This base joins the circuit board, battery and building blocks of a robot car; 20,000 a year, indoor use. Datum: front lower edge on the centreline, x rearward, z up.

- Blocks: studs 7.05 mm square, 5.5 high, on a 10 mm grid of 11 × 8 places. They enter from below, in two rows along each side and one across each end, and all round at z 5, on the long sides from x 15. Behind x 70 they also enter the sides at z 15.
- Battery box: sits at z 20, studs at (75, −15) and (105, 25).
- Board: 60 × 70 × 1.6, from x 3.5, underside at z 15. Four 2.2 × 6.5 screws at x 7 and 60, y ±31.5. Buttons are pressed round (30, 3).
- Cover: 77 wide, x 1.5 to 66, foot at z 10. Its 5 mm catches at x 6.5 and 55.5 reach y ±39 at z 11.7 to 13.55, and fingertips must release them. Each catch is on a polycarbonate tongue, 5 mm wide and 1.4 mm thick, which hangs from z 23.7 with its outer face at y ±38.5.

Lifting the car with its arm stretched puts about 0.2 N m on the front studs.

Everything meets on one grid, so this is one ABS moulding, 110 × 80 mm: 10 mm high under the board and 20 mm under the battery.

Cells grip at 7.00 mm, 0.05 under the stud. Inner cells with no window in their walls give less, so they are 0.02 wider. Windows in the outer faces are 7.1 mm and only guide the stud. Four slides form the sides.

Sockets are needed near the edges, so the middle of the underside is cored into pockets with ribs of 1.2 to 1.4 mm between them, under a 1.45 mm floor. That avoids thick plastic in the middle. Walls of nearly 3 mm remain round the inner sockets, twice the floor's thickness, so sink marks can show above them, mostly hidden by the board and the battery box.

The board stands on 5 mm pillars. Four take screws in 1.8 mm pilot holes, 5.5 mm deep for the 4.9 mm of screw below the board. Five more prop it, one in the middle of the buttons.

Side walls 1.4 mm thick have 7 × 2 mm windows for the cover's catches. The windows go right through, but a fingertip does not fit into their 2 mm height: the catches' crests lie 1 mm inside, and must move 0.4 mm further to come free. Fingertips have to press the cover's tongues above the wall instead. At z 18, 5.7 mm below a tongue's root, with the catch 10.2 mm below it, that takes 6 × 2300 MPa × 1.14 mm⁴ × 0.4 mm / (5.7² × (3 × 10.2 − 5.7) mm³), about 8 N on each tongue.

The part in FreeCAD (millimetres):

```python
"""Board mount."""

import math
import FreeCAD as App
import Part
from FreeCAD import Vector

P = 10  # connector pitch
HALF = P / 2
WALL = 1.5
EDGE = 0.4  # radius on a block's edges
SOCKET = P - 2 * WALL
SOCKET_MOUTH, WINDOW_DEPTH = 7.1, 1.6
SOCKET_DEPTH = HALF + SOCKET_MOUTH / 2  # a cell's floor lies flush with the window in its side
GROOVE_W, GROOVE_D, GROOVE_PITCH = 1.2, 0.8, 2.4
STUD_H = 5.5
CLOSED_EASE = 0.02  # the mount's cells with no window in their walls give less, and are wider by this
DRAFT = 0.52  # degrees
PILOT = {1.4: 1.15, 1.7: 1.4, 2.2: 1.8}  # mouths of the holes for screws that form their own thread
MOUNT_L, MOUNT_W, DECK_X = 11 * P, 8 * P, 7 * P
POST_T, POST_TOP, POST_IN, POSTS = 1.4, 15, 24.5, ((0, 17), (46, 62))
CATCHES = ((3, 10), (52, 59))
CATCH_Z = (11.6, 13.6)
BOARD_Z = 15
BOARD_SCREWS = [(x, y) for x in (7, 60) for y in (-31.5, 31.5)]
BOARD_PROPS = [(30, 3), (7, -17), (7, 17), (42, -17), (34, 24)]
X, Y, Z = Vector(1, 0, 0), Vector(0, 1, 0), Vector(0, 0, 1)


def about(size, middle=0):
    return middle - size / 2, middle + size / 2


def brick(xs, ys, zs):
    """A box between two limits on each axis."""
    return Part.makeBox(*(abs(b - a) for a, b in (xs, ys, zs)), Vector(min(xs), min(ys), min(zs)))


def post(d, zs, spots, draft=0):
    """Round bosses or holes along z, of diameter d at the first height."""
    height = abs(zs[1] - zs[0])
    end = d / 2 - height * math.tan(math.radians(draft))
    return [Part.makeCone(d / 2, end, height, Vector(x, y, zs[0]), Vector(0, 0, zs[1] - zs[0])) for x, y in spots]


def pad(xs, ys, zs, draft=0):
    """A rectangular pad or pocket along z, of that size at the first height."""
    a, b, height = abs(xs[1] - xs[0]) / 2, abs(ys[1] - ys[0]) / 2, abs(zs[1] - zs[0])
    inset = height * math.tan(math.radians(draft))
    # a wedge narrows along its y axis, which is turned to z
    wedge = Part.makeWedge(-a, 0, -b, inset - b, inset - a, a, height, b, b - inset, a - inset)
    wedge = wedge.rotated(Vector(0, 0, 0), X, 90 if zs[1] > zs[0] else -90)
    return wedge.translated(Vector(sum(xs) / 2, sum(ys) / 2, zs[0]))


def socket_core(turns, depth, ease):
    """The room of a socket along z, with three grooves in the sides at these angles. A cell narrows to its size; a window in a wall has no draft, and passes the stud on to the cell behind it, which grips."""
    size, draft = SOCKET_MOUTH + ease, 0 if depth < STUD_H else DRAFT
    core = pad(about(size), about(size), (0, depth), draft)
    parts = [brick(about(SOCKET + ease), about(SOCKET + ease), (0, depth))]
    for turn in turns:
        for k in (-1, 0, 1):
            groove = pad(about(2 * GROOVE_D, size / 2), about(GROOVE_W, k * GROOVE_PITCH), (0, depth), draft)
            parts.append(groove.rotated(Vector(0, 0, 0), Z, turn))
    return core.fuse(parts).removeSplitter()


def socket(at, out, grooved=(), depth=SOCKET_DEPTH, ease=0):
    """The room of a square socket in the face at a point, grooved in the sides named."""
    x_dir = grooved[0] if grooved else Y if out.x else X
    z_dir = out * -1
    place = App.Placement(Vector(*at), App.Rotation(x_dir, z_dir.cross(x_dir), z_dir, "ZXY"))
    # a second grooved side is always opposite the first
    return socket_core((0, 180)[:len(grooved)], depth, ease).transformed(place.toMatrix())


COLUMNS = [HALF + k * P for k in range(MOUNT_L // P)]
ROWS = [HALF + k * P - MOUNT_W / 2 for k in range(MOUNT_W // P)]


def beside(value, values, axis):
    """The sides of a cell on which it has neighbours."""
    return tuple(axis * way for way in (1, -1) if value + way * P in values)


def mount_side_cores():
    """Windows into the lower cells, and the whole upper cells."""
    cores = [socket((x, y, HALF), out, beside(y, ROWS, Y), WINDOW_DEPTH) for out, x in ((X * -1, 0), (X, MOUNT_L)) for y in ROWS]
    for out in (Y, Y * -1):
        y = out.y * MOUNT_W / 2
        cores += [socket((x, y, HALF), out, beside(x, COLUMNS, X), WINDOW_DEPTH) for x in COLUMNS[1:]]
        cores += [socket((x, y, P + HALF), out, beside(x, COLUMNS[7:], X)) for x in COLUMNS[7:]]
    return cores


side = MOUNT_W / 2
outline = [(0, 0), (MOUNT_L, 0), (MOUNT_L, 2 * P), (DECK_X + 0.1, 2 * P), (DECK_X, P), (0, P), (0, 0)]
profile = Part.Face(Part.makePolygon([Vector(x, -side, z) for x, z in outline]))
mount = profile.extrude(Vector(0, 2 * side, 0))
# the edges of the underside and of the battery deck
rims = [e for e in mount.Edges if e.CenterOfMass.z < 0.01 or e.CenterOfMass.z > 2 * P - 0.01]
mount = mount.makeFillet(EDGE, rims)

walls, catches = [], []
for way in (1, -1):
    for xs in POSTS:
        walls.append(pad(xs, (way * (side - POST_T), way * side), (P, POST_TOP), DRAFT))
    walls.append(pad((0, POST_T), (way * POST_IN, way * side), (P, POST_TOP), DRAFT))
    for xs in CATCHES:
        catches.append(brick(xs, (way * (side - POST_T), way * side), CATCH_Z))
mount = mount.fuse(walls).removeSplitter()
mount = mount.cut(catches)
mount = mount.fuse(post(5, (P, BOARD_Z), BOARD_SCREWS + BOARD_PROPS, DRAFT)).removeSplitter()
holes = post(PILOT[2.2], (BOARD_Z, P - 0.5), BOARD_SCREWS, DRAFT)
holes += post(2.4, (BOARD_Z, P), BOARD_PROPS, DRAFT)
mount = mount.cut(holes)

# the underside: two rows of sockets along each side, one across each end, and pockets between ribs
pockets = [pad(about(18.6, x), about(17.8, y), (0, SOCKET_DEPTH), DRAFT) for x in (20.8, 40.6, 60.4) for y in (-9.6, 9.6)]
pockets += [pad((71.1, 98.5), about(17.8, y), (0, SOCKET_DEPTH), DRAFT) for y in (-9.6, 9.6)]
# the battery deck: a tray between two rows of sockets
pockets += [pad((81.5, 98.5), about(27.8, y), (2 * P, P), DRAFT) for y in (-14.6, 14.6)]
mount = mount.cut(pockets)

cells = [socket((x, y, 0), Z * -1, beside(x, COLUMNS, X) if abs(y) > 3 * P else ()) for x in COLUMNS for y in ROWS if abs(y) > 3 * P or x in (COLUMNS[0], COLUMNS[-1])]
cells += [socket((x, y, 0), Z * -1, ease=CLOSED_EASE) for x in COLUMNS[1:-1] for y in (ROWS[1], ROWS[-2])]
cells += [socket((x, y, 2 * P), Z, ease=CLOSED_EASE) for x in (COLUMNS[7], COLUMNS[-1]) for y in ROWS[1:-1]]
mount = mount.cut(cells)
mount = mount.cut(mount_side_cores())
mount = mount.cut([socket((x, y, 2 * P), Z, (), WINDOW_DEPTH) for x in COLUMNS[7::2] for y in (ROWS[0], ROWS[-1])])

result = mount.removeSplitter()
Part.show(result)
```
